This panel closes the front of a stage light's base and carries its controls. Datum: the panel's front face, its centre line and the base's lower edge.
- The opening is 157 mm wide at the bottom, narrows upward by 0.6 degrees a side, and runs up to the roof at 58 mm. The shell beside it leans back 1 degree from vertical up to 51 mm, and 40 degrees above that; the panel continues that upper line.
- Behind it, two steel ears lie 8.5 mm back, with M3 threads at x ±70, y 9.5 and 41.5. The roof's edge lies 7.2 mm back, the steel floor's 9 mm.
- It carries a 116 x 43 mm control board centred at y 26, its front side 12.5 mm back. Free board spots for fixing: x ±26, y 11 and 41.
- On the board: a 30 x 14 mm display, 7.2 mm high, at y 29; four buttons at y 12, 9.5 mm apart, with 3.5 mm caps ending 3 mm behind the datum face.
- Plugs are pushed onto the board's back, out to x ±51.
- Buttons mustn't be pressed when the light is set against something.
- Mains equipment, indoors. 3,000 a year.

The panel is part of a mains enclosure and has a shaped face, so I mould it in flame-retardant ABS with 2.5 mm walls. The button caps end 3 mm behind the face. An oval recess, 126 x 45 and 4 deep, leaves them 1 mm proud of its floor: a finger finds them, a flat surface doesn't. The display's front lies inside the thickness of that floor, in a window 0.3 mm larger all round.

The panel screws sit in wells 6 mm deep. With 2.5 mm of wall under the heads, the bosses end exactly on the ears, 8.5 mm back.

Four cored bosses take the board's tapping screws. They stand near the middle, so four thin rests at the board's corners take the push when an outer plug goes in. Lips 7 mm deep at top and bottom close the panel toward the roof and the floor. The top one ends 0.2 mm from the roof, the bottom one 2 mm from the floor, a gap too narrow for a finger. The sides are drafted, follow the opening's lean and leave 0.2 to 0.3 mm each side.

The slope at the top starts at 49.9 mm, 1.1 mm below the shell's. The shell has leaned back 0.9 mm by 51 mm and the panel's face is upright, so a slope that started at 51 mm would stand 0.9 mm in front of the shell's. The wall behind the slope sits 1.1 mm lower too, which keeps it 2.5 mm thick.

The model, in FreeCAD:

```python
"""Front panel."""

import FreeCAD as App
import Part
from FreeCAD import Vector
from math import radians, sin, tan


def grid(dx, dy, x=0, y=0):
    """Corners of a dx by dy rectangle about x, y; two points if one side is 0."""
    return sorted({(x + i * dx / 2, y + j * dy / 2) for i in (-1, 1) for j in (-1, 1)})


DRAFT = 1
SLOPE = tan(radians(DRAFT))
M3_CLEAR = 3.4
PILOT = 2.3
THICK = 2
BASE_H = 58
BASE_WALL = 2.5
SHOULDER_Z, SHOULDER_ANGLE = 51, 40
DROP = SHOULDER_Z * SLOPE / tan(radians(SHOULDER_ANGLE))  # the panel's slope starts this far below the shell's, which has leaned back by there
PANEL_W, PANEL_LIP, PANEL_SCREWS = 156, 7, grid(140, 32, 0, 25.5)
PANEL_BACK = [(-PANEL_LIP, BASE_H - BASE_WALL - DROP), (-BASE_WALL, SHOULDER_Z - DROP - 1), (-BASE_WALL, THICK + 0.2), (-PANEL_LIP, THICK)]  # z, y; its lips reach toward roof and floor
WELL_D, WELL_DEPTH = 9, 6  # round the sunken screws
RECESS_W, RECESS_H, RECESS_Y, RECESS_DEPTH, RECESS_BLEND = 126, 45, 24, 4, 4
DISPLAY, DISPLAY_AT = (30, 14, 7.2), (0, 29)
BUTTONS = [(9.5 * (k - 1.5), 12) for k in range(4)]
CONTROL, CONTROL_Y, CONTROL_DEPTH = (116, 43), 26, 12.5
CONTROL_SCREWS = grid(52, 30)


def boss(height, bore=PILOT, d=6):
    """A cored, drafted boss with its tip on z = 0 and its root above."""
    return Part.makeCone(d / 2, d / 2 + SLOPE * height, height).cut(Part.makeCylinder(bore / 2, height))


def placed(part, points, origin=(0, 0, 0)):
    """Copies of a part at points about an origin."""
    return [part.translated(Vector(*origin) + Vector(x, y, 0)) for x, y in points]


def slot(length, width, z, taper):
    """A round-ended slot of the recess's depth, narrowing downward from z."""
    reach = (length - width) / 2
    upper = width / 2
    lower = upper - RECESS_DEPTH * tan(radians(taper))
    corners = [(-lower, 0), (lower, 0), (upper, RECESS_DEPTH), (-upper, RECESS_DEPTH), (-lower, 0)]
    middle = Part.Face(Part.makePolygon([Vector(-reach, y, h) for y, h in corners])).extrude(Vector(2 * reach, 0, 0))
    end = Part.makeCone(lower, upper, RECESS_DEPTH, Vector(0, 0, 0), Vector(0, 0, 1), 180)
    ends = [
        end.rotated(Vector(0, 0, 0), Vector(0, 0, 1), -90 * i).translated(Vector(i * reach, 0, 0))
        for i in (-1, 1)
    ]
    return middle.multiFuse(ends).removeSplitter().translated(Vector(0, RECESS_Y, z - RECESS_DEPTH))


floor = RECESS_DEPTH + BASE_WALL
half, height = PANEL_W / 2 + 0.3, BASE_H + 0.2
lean = radians(89.4)
run = (BASE_H - SHOULDER_Z + DROP) * tan(radians(SHOULDER_ANGLE))
profile = [(0, 0), (0, SHOULDER_Z - DROP), (-run, BASE_H), (-PANEL_LIP, BASE_H), *PANEL_BACK, (-PANEL_LIP, 0), (0, 0)]
section = Part.Face(Part.makePolygon([Vector(-PANEL_W, y, z) for z, y in profile])).extrude(Vector(2 * PANEL_W, 0, 0))


def outline(inset, z):
    """Corners of the panel's outline at z, with its sides moved in by inset."""
    low, high = inset, height - inset
    x_low, x_high = (half - y / tan(lean) - inset / sin(lean) for y in (low, high))
    return [Vector(-x_low, low, z), Vector(x_low, low, z), Vector(x_high, high, z), Vector(-x_high, high, z)]


back, front = outline(0, -PANEL_LIP), outline(PANEL_LIP * SLOPE, 0)
loops = [back[::-1], front] + [[back[i - 1], back[i], front[i], front[i - 1]] for i in range(4)]
faces = [Part.Face(Part.makePolygon(loop + loop[:1])) for loop in loops]
panel = Part.makeSolid(Part.makeShell(faces)).common(section)

panel = panel.fuse(slot(RECESS_W + 2, RECESS_H + 2, -BASE_WALL, 30)).removeSplitter()
control_at = (0, CONTROL_Y, -CONTROL_DEPTH)
post_h = CONTROL_DEPTH - BASE_WALL
post = Part.makeCone(0.9, 1.1, post_h)
panel = panel.fuse(placed(post, grid(CONTROL[0] - 3, CONTROL[1] - 3), control_at)).removeSplitter()  # rests under the board's plugs

panel = panel.cut(slot(RECESS_W, RECESS_H, 0, 32)).removeSplitter()
for z, blend in ((-RECESS_DEPTH, RECESS_BLEND), (0, RECESS_BLEND / 4)):
    rim = App.BoundBox(-64, 1, z - 0.05, 64, 48, z + 0.05)
    panel = panel.makeFillet(blend, [e for e in panel.Edges if rim.isInside(e.CenterOfMass)])

well = Part.makeCone((WELL_D - 0.6) / 2, WELL_D / 2, WELL_DEPTH, Vector(0, 0, -WELL_DEPTH))
panel = panel.fuse(
    placed(boss(WELL_DEPTH, M3_CLEAR, WELL_D + 3), PANEL_SCREWS, (0, 0, -WELL_DEPTH - BASE_WALL))
).removeSplitter()
panel = panel.cut(placed(well, PANEL_SCREWS))

panel = panel.fuse(placed(boss(CONTROL_DEPTH - floor), CONTROL_SCREWS, control_at)).removeSplitter()
pilot = Part.makeCylinder(PILOT / 2, CONTROL_DEPTH - floor + 1)
panel = panel.cut(placed(pilot, CONTROL_SCREWS, control_at))

width, depth = DISPLAY[0] + 0.6, DISPLAY[1] + 0.6
window = Part.makeBox(width, depth, floor, Vector(-width / 2, -depth / 2, 0))
button = Part.makeCylinder(2.2, floor)
panel = panel.cut(placed(window, [DISPLAY_AT], (0, 0, -floor)) + placed(button, BUTTONS, (0, 0, -floor)))

result = panel.removeSplitter()
Part.show(result)
```
